We need the frame of a ball screw slide, 500 a year. Datum: x from the middle, y from the motor face, z from the bed. It fills y = 10 to 344, at most 95 wide.

- Rail, 42 wide, on z = 8: M4 rows 23 apart, six at 40 pitch, centred on y = 196.5.
- Two screw supports on z = 10.5, with tongues 42 wide and 2 deep: M4 at x = ±25.5, y = 17, 60 and 336. They must line up with the rail.
- End plates: M5 at (±36.5, 46.5) in front; M4 there and at (±33, 6) behind.
- Bed: M5 from below, rows 66 apart, five at 50 pitch from y = 100.
- The rail's block is 60 wide. The carriage on it is 65 wide from z = 22 up to z = 32.5, 36 wide above, and spreads over the walls from z = 56.5.
- A sensor with two M3 screws slides along one side at z = 38; its 3 mm lead runs at z = 6.

It carries 25 kg and end blows of 3.3 kN. Dry rooms; other lengths will follow.

Everything but the holes is the same along the length, and other lengths will follow, so it is an extruded 6063-T6 channel, anodised. Seats, shoulders, ends and underside are milled.

One shoulder at x = -21 lines up rail and both supports. The groove is 42.5 wide, so nothing touches the other side, and 2.5 deep, so the 2 mm tongues don't bottom.

The floor is 8 thick under the rail, for the M4 threads. At x = 33 it is about 10, which the bed's M5 screws use. The walls are 4 thick beside the block and thicken to 11 near the top, where the end plates' screws need metal around them. The walls end at z = 55, 1.5 under the carriage.

A T-slot with a 3.4 mouth lets the sensor slide. The lead's groove has a 2.7 mouth, so a 3 mm lead snaps in and stays. Both are part of the profile and cost no machining.

The model, in FreeCAD:

```python
"""Base."""

import math
import FreeCAD as App
import Part
from FreeCAD import Vector

WIDTH = 85
LENGTH = 349
STROKE = 150
HOME = 118  # middle of the carriage at its home position
OVERTRAVEL = 5  # from each end of the stroke to its buffer
PITCH = {2: 0.4, 2.5: 0.45, 3: 0.5, 4: 0.7, 5: 0.8}
DRILL_POINT = 140
M4_BLIND = (4, 9, 11.5)
M5_BLIND = (5, 13, 15.5)
RAIL_W = 42
RAIL_Y = 196.5  # its middle; the block stays on it with either buffer squeezed
RAIL_ROWS, RAIL_PITCH, RAIL_PAIRS = 23, 40, 6
SEAT_Z = 8  # rail seat
LEDGE_Z = 10.5  # seats of the housing and the support
WALL_Z = 55
MOTOR_PLATE_T, FAR_PLATE_T = 10, 5
BASE_START, BASE_END = MOTOR_PLATE_T, LENGTH - FAR_PLATE_T
WALL_X, BEAD_X = 32.5, 31.5  # inside of the wall at its top, and of the bead below
WEB_X = 38.5  # inside of the wall beside the guide block
LEDGE_X = 30
RAIL_RELIEF = 0.5  # rail, housing and support all bear on the shoulder at -x and are clear of the other
SLOT_LIP = 1.3
SENSOR_Z, SENSOR_SLOT = 38, (3.4, 6.4, 4.9)  # T-slot for M3: mouth, room, depth
LEAD_Z, LEAD_GROOVE = 6, (2.7, 4.6, 4.7)  # its mouth is narrower than the sensor's lead, and keeps it in
BEAD_SCREW = (36.5, 46.5)  # plate screws in the wall's bead
FLOOR_SCREW = (33, 6)  # far plate screws in the floor
MOUNT_ROWS, MOUNT_FIRST, MOUNT_PITCH, MOUNT_PAIRS = 66, 100, 50, 5  # M5 from below; a long screw passes beside the block, but must end below the carriage, at z = 22
MOUNT_DEPTH = 12.5
CARRIAGE_L = 80
END_RECESS = 10
CARRIAGE_END = CARRIAGE_L / 2 - END_RECESS
FLANGE_T = 10
FOOT_SCREW_X = 25.5
HOUSING_SCREW_Y = (17, 60)
BUFFER_T = 12
BUFFER_PLATE_T = 3
FAR_BUFFER_Y = HOME + STROKE + OVERTRAVEL + CARRIAGE_END + FLANGE_T
SUPPORT_FACE = FAR_BUFFER_Y + BUFFER_T + BUFFER_PLATE_T
SUPPORT_SCREW_Y = (SUPPORT_FACE + BASE_END) / 2
Y = Vector(0, 1, 0)


def pair(x, *rest):
    return [(-x, *rest), (x, *rest)]


RAIL_HOLES = [p for k in range(RAIL_PAIRS) for p in pair(RAIL_ROWS / 2, (k - (RAIL_PAIRS - 1) / 2) * RAIL_PITCH)]
RAIL_SCREWS = [(x, RAIL_Y + y) for x, y in RAIL_HOLES]
MOUNT_HOLES = [p for k in range(MOUNT_PAIRS) for p in pair(MOUNT_ROWS / 2, MOUNT_FIRST + k * MOUNT_PITCH)]
HOUSING_SCREWS = [p for y in HOUSING_SCREW_Y for p in pair(FOOT_SCREW_X, y)]
SUPPORT_SCREWS = pair(FOOT_SCREW_X, SUPPORT_SCREW_Y)
FAR_PLATE_SCREWS = pair(*BEAD_SCREW) + pair(*FLOOR_SCREW)


def at_y(y, spots):
    return [Vector(x, y, z) for x, z in spots]


def facing(way, points):
    """Places on a face that looks this way, for holes and screws."""
    return [App.Placement(point, App.Rotation(Vector(0, 0, 1), way)) for point in points]


def mirrored(half):
    return half + [(-x, z, r) for x, z, r in reversed(half)]


def outline(corners, y):
    """The face of a cross-section at y, from (x, z, corner radius)."""
    points = at_y(y, [corner[:2] for corner in corners])
    rounded = []
    for k, point in enumerate(points):
        radius = corners[k][2]
        if not radius:
            rounded.append([point])
            continue
        before = (point - points[k - 1]).normalize()
        after = (points[(k + 1) % len(points)] - point).normalize()
        half_turn = before.getAngle(after) / 2
        reach = radius * math.tan(half_turn)
        inward = (after - before).normalize()
        middle = point + inward * (radius / math.cos(half_turn) - radius)
        rounded.append([point - before * reach, middle, point + after * reach])
    edges = []
    for k, corner in enumerate(rounded):
        edges.append(Part.LineSegment(rounded[k - 1][-1], corner[0]).toShape())
        if len(corner) == 3:
            edges.append(Part.Arc(*corner).toShape())
    return Part.Face(Part.Wire(edges))


def tapped_hole(d, thread, drilled):
    """The room of a blind tapped hole, below z = 0."""
    core = d - PITCH[d]
    point = core / 2 / math.tan(math.radians(DRILL_POINT / 2))
    room = Part.makeCylinder(d / 2, thread, Vector(0, 0, -thread))
    return room.multiFuse([
        Part.makeCylinder(core / 2, drilled - thread, Vector(0, 0, -drilled)),
        Part.makeCone(0, core / 2, point, Vector(0, 0, -drilled - point)),
    ])


def t_slot(z, mouth, room, depth):
    side = WIDTH / 2
    lower = [(side, -mouth / 2), (side - SLOT_LIP, -mouth / 2), (side - SLOT_LIP, -room / 2), (side - depth, -room / 2)]
    return [(x, z + dz, 0.4) for x, dz in lower] + [(x, z - dz, 0.4) for x, dz in reversed(lower)]


def base_section(stock=0):
    """The channel; as extruded, it has stock on the underside, the seats and the shoulders."""
    side, slot_back, gutter = WIDTH / 2, WIDTH / 2 - SENSOR_SLOT[2] - 3, LEDGE_Z - 0.5
    half = [
        (side, -stock, stock), *t_slot(LEAD_Z, *LEAD_GROOVE), *t_slot(SENSOR_Z, *SENSOR_SLOT),
        (side, WALL_Z, 2), (WALL_X, WALL_Z, 1), (WALL_X, WALL_Z - 3, 0.5), (BEAD_X, WALL_Z - 4, 0.5),
        (BEAD_X, SENSOR_Z + 4, 1), (slot_back, SENSOR_Z + 1, 2), (slot_back, SENSOR_Z - 6, 2), (WEB_X, SENSOR_Z - 10, 3),
        (WEB_X, gutter + 5, 3), (WEB_X - 5, gutter, 2), (LEDGE_X, gutter, 0), (LEDGE_X, LEDGE_Z + stock, 0),
    ]
    datum, clear = -RAIL_W / 2 + stock, RAIL_W / 2 + RAIL_RELIEF - stock
    floor = [(clear, LEDGE_Z + stock, 0), (clear, SEAT_Z + stock, 0), (datum, SEAT_Z + stock, 0), (datum, LEDGE_Z + stock, 0)]
    return half + floor + mirrored(half)[len(half):]


base = outline(base_section(), BASE_START).extrude(Y * (BASE_END - BASE_START))
holes = [Part.makeCylinder(4 / 2, LEDGE_Z, Vector(x, y, 0)) for x, y in RAIL_SCREWS + HOUSING_SCREWS + SUPPORT_SCREWS]
holes += [Part.makeCylinder(5 / 2, MOUNT_DEPTH, Vector(x, y, 0)) for x, y in MOUNT_HOLES]
for place in facing(-Y, at_y(BASE_START, pair(*BEAD_SCREW))):
    holes.append(tapped_hole(*M5_BLIND).transformed(place.toMatrix()))
for place in facing(Y, at_y(BASE_END, FAR_PLATE_SCREWS)):
    holes.append(tapped_hole(*M4_BLIND).transformed(place.toMatrix()))

result = base.cut(holes)
Part.show(result)
```
